Behind the main spring of a prosthetic foot sits a second one, which carries the heel spring from the shank clamp. With distances taken back from the toe tips and up from the floor, it is clamped to the main spring's flat rear face, which leans back 3 degrees, by an M10 bolt at 199/121 mm and an M8 at 198/99 mm; it then bends forward under the main spring, where its upper face lies on a plane rising 12 degrees rearward through 99/20 mm. Below the clamp the main spring's back hollows with a 50 mm radius, runs down and 5 degrees rearward through 198/71 mm, and turns forward with a 27 mm radius; a 1 mm friction layer parts it from the sloping face. The heel spring is held under it by two M6 countersunk screws at 110 mm, 8 mm each side of the centreline, whose heads, up to 13.44 mm across, must not touch the main spring. A step on the heel pulls down at the screws with 4.0 kN and presses up 27.6 mm behind them; the rated load doubles this. Sweat reaches it, and 1,000 a year are needed.

The part is a bent spring under repeated load, so I lay it up in carbon and epoxy prepreg, cure it in a matched tool, and trim and drill it.

Along the slope it is 6 mm thick and 36 mm wide. The heel load bends it with 4,000 × 0.0276 = 110 N m, or 6 × 110,000 / (36 × 6²) = 509 MPa. At 110 GPa that is 0.46% strain, and 0.93% at the rated load, of 1.2% in compression. Through the bend it grows to 8 mm, which it keeps in the clamp, where shear between the plies counts beside the bolt holes.

The countersinks are 14 mm across and set even the largest head 0.3 mm below the face. They leave 3 mm to the leaf's edges and 4 mm to its front end. The shank narrows to 29 mm, which still leaves 9.25 mm beside the upper bolt's hole. Corners at the top and the front end are rounded to 2 mm.

The part in build123d (millimetres):

```python
"""Attachment spring."""

from math import acos, cos, radians, sin, tan
from build123d import *

LEAN = 3                    # the shank leans back while the heel has no block under it
DOME_AT = (175.3, 151)      # y, z of the point from which the clamp is measured
SLOPE = 12                  # of the midfoot joint
MIDFOOT_AT = (100.5, 14.2)  # y, z of the attachment spring's lower front edge
LEAF_W = 36
FORE_SHANK_T = 12
ATTACH_SHANK_T = 8
JOINT_T = 6                 # the attachment spring, along the slope
SHANK_Y, SHANK_TOP = 13, -13.5   # the main spring's front and both springs' top, from that point
THROAT_AT, THROAT_ANGLE, THROAT_T = (189, 69), 105, 9.2
THROAT_R = 50
ANKLE_BACK_R = 27
RUN_OUT = 10                # degrees at which the main spring's extra thickness runs out below the clamp
ATTACH_TOP_W, ATTACH_TAPER = 29, (-97, -72)
CORNER_R = 2                # at the leaves' tops and at the midfoot joint's front end
LINER_T = 1
MID_X, MID_Y = 8, 11
MID_SCREW = dict(d=6, pitch=1, length=12, head=13.44, key=4)   # ISO 10642 M6 x 12, A4-80
MID_HOLE, MID_SINK = 6.6, 0.3                       # the largest head of the standard lies so far under the friction layer
END_DISTANCE, BOLT_SPACING = 15, 22.5   # from the leaves' tops to the upper bolt, and on to the lower one
UPPER = dict(z=SHANK_TOP - END_DISTANCE, d=10, pitch=1.5, length=40, flats=16, head=6.4, hole=10.5, washer=(10.5, 18))
LOWER = dict(z=UPPER["z"] - BOLT_SPACING, d=8, pitch=1.25, length=35, flats=13, head=5.3, hole=8.5, washer=(8.4, 15))
BOLTS = (UPPER, LOWER)
SHANK = Location((0, *DOME_AT), (-LEAN, 0, 0))
MIDFOOT = Location((0, *MIDFOOT_AT), (SLOPE, 0, 0))
SHANK_PLANE = Plane(SHANK * Rot(90, 0, 0))
SEAM = SHANK_Y + FORE_SHANK_T
BACK = SEAM + ATTACH_SHANK_T


def way(angle):
    return Vector(cos(radians(angle)), sin(radians(angle)))


def beside(line, distance):
    """The parallel, so far to the left."""
    return Vector(line[0]) + way(line[1] + 90) * distance, line[1]


def meet(a, b):
    across = way(b[1] + 90)
    return Vector(a[0]) + way(a[1]) * ((Vector(b[0]) - Vector(a[0])).dot(across) / way(a[1]).dot(across))


def corner(a, b, radius=0):
    point = meet(a, b)
    return point.X, point.Y, radius


def corners(*sides):
    """Corners (x, y, radius) of a closed outline, from its sides: (line, radius at its end)."""
    return [corner(a, b, r) for (a, r), (b, _) in zip(sides, sides[1:] + sides[:1])]


def rounded(points):
    """For each corner (x, y, radius): the start, middle, end and centre of its arc."""
    arcs = []
    for k, (x, y, r) in enumerate(points):
        p = Vector(x, y)
        if not r:
            arcs.append((p, None, p, None))
            continue
        a, b = ((Vector(q[:2]) - p).normalized() for q in (points[k - 1], points[(k + 1) % len(points)]))
        half, inward = acos(a.dot(b)) / 2, (a + b).normalized()
        centre = p + inward * (r / sin(half))
        arcs.append((p + a * (r / tan(half)), centre - inward * r, p + b * (r / tan(half)), centre))
    return arcs


def path(points, close=False):
    """Lines and arcs through corners (x, y, radius)."""
    arcs, edges = rounded(points), []
    for (start, middle, end, _), following in zip(arcs, arcs[1:] + arcs[:close]):
        if middle is not None:
            edges.append(Edge.make_three_point_arc(start, middle, end))
        edges.append(Edge.make_line(end, following[0]))
    return edges


def outline(points, plane=Plane.XY):
    """The face inside corners (x, y, radius)."""
    area = sum(a[0] * b[1] - a[1] * b[0] for a, b in zip(points, points[1:] + points[:1]))
    return plane * Face(Wire(path(points if area > 0 else points[::-1], close=True)))


SHANK_FRONT, SHANK_MIDDLE, SHANK_REAR = (beside((DOME_AT, 90 - LEAN), -y) for y in (SHANK_Y, SEAM, BACK))
SHANK_END = beside((DOME_AT, -LEAN), SHANK_TOP)
THROAT = (THROAT_AT, THROAT_ANGLE)
THROAT_MIDDLE = (beside(THROAT, -THROAT_T)[0], THROAT_ANGLE - RUN_OUT)
THROAT_REAR = beside(THROAT_MIDDLE, -ATTACH_SHANK_T)
JOINT, JOINT_END = (MIDFOOT_AT, SLOPE), (MIDFOOT_AT, SLOPE + 90)
ATTACH_PROFILE = corners(
    (JOINT_END, 0), (JOINT, ANKLE_BACK_R + LINER_T + ATTACH_SHANK_T), (THROAT_REAR, THROAT_R - ATTACH_SHANK_T), (SHANK_REAR, 0),
    (SHANK_END, 0), (SHANK_MIDDLE, THROAT_R), (THROAT_MIDDLE, ANKLE_BACK_R + LINER_T), (beside(JOINT, JOINT_T), 0))
ATTACH_EDGE = [(LEAF_W / 2, ATTACH_TAPER[0]), (ATTACH_TOP_W / 2, ATTACH_TAPER[1])]


def shank_cuts(edge):
    """What is cut from a J leaf's shank, seen from the front: both edges and the bolt holes."""
    corner_off = [(*edge[0], 0), (*edge[1], 0), (edge[1][0], 0, 0), (LEAF_W, 0, 0)]
    with BuildSketch(SHANK_PLANE) as cuts:
        add(outline(corner_off))
        mirror(about=Plane.YZ)
        for bolt in BOLTS:
            with Locations((0, bolt["z"])):
                Circle(bolt["hole"] / 2)
    return cuts.sketch


def top_corners(leaf):
    return leaf.edges().filter_by(SHANK.y_axis).group_by(SHANK.z_axis)[-1]


def front_corners(leaf):
    return leaf.edges().filter_by(MIDFOOT.z_axis).group_by(MIDFOOT.y_axis)[0]


cuts = shank_cuts(ATTACH_EDGE)
with BuildPart() as leaf:
    extrude(outline(ATTACH_PROFILE, Plane.YZ), LEAF_W / 2, both=True)
    extrude(cuts, 40, both=True, mode=Mode.SUBTRACT)
    fillet(top_corners(leaf) + front_corners(leaf), CORNER_R)
    with Locations(*[MIDFOOT * Pos(x, MID_Y, JOINT_T) for x in (MID_X, -MID_X)]):
        CounterSinkHole(MID_HOLE / 2, MID_SCREW["head"] / 2 + MID_SINK, JOINT_T + 1, 90)

result = leaf.part
```
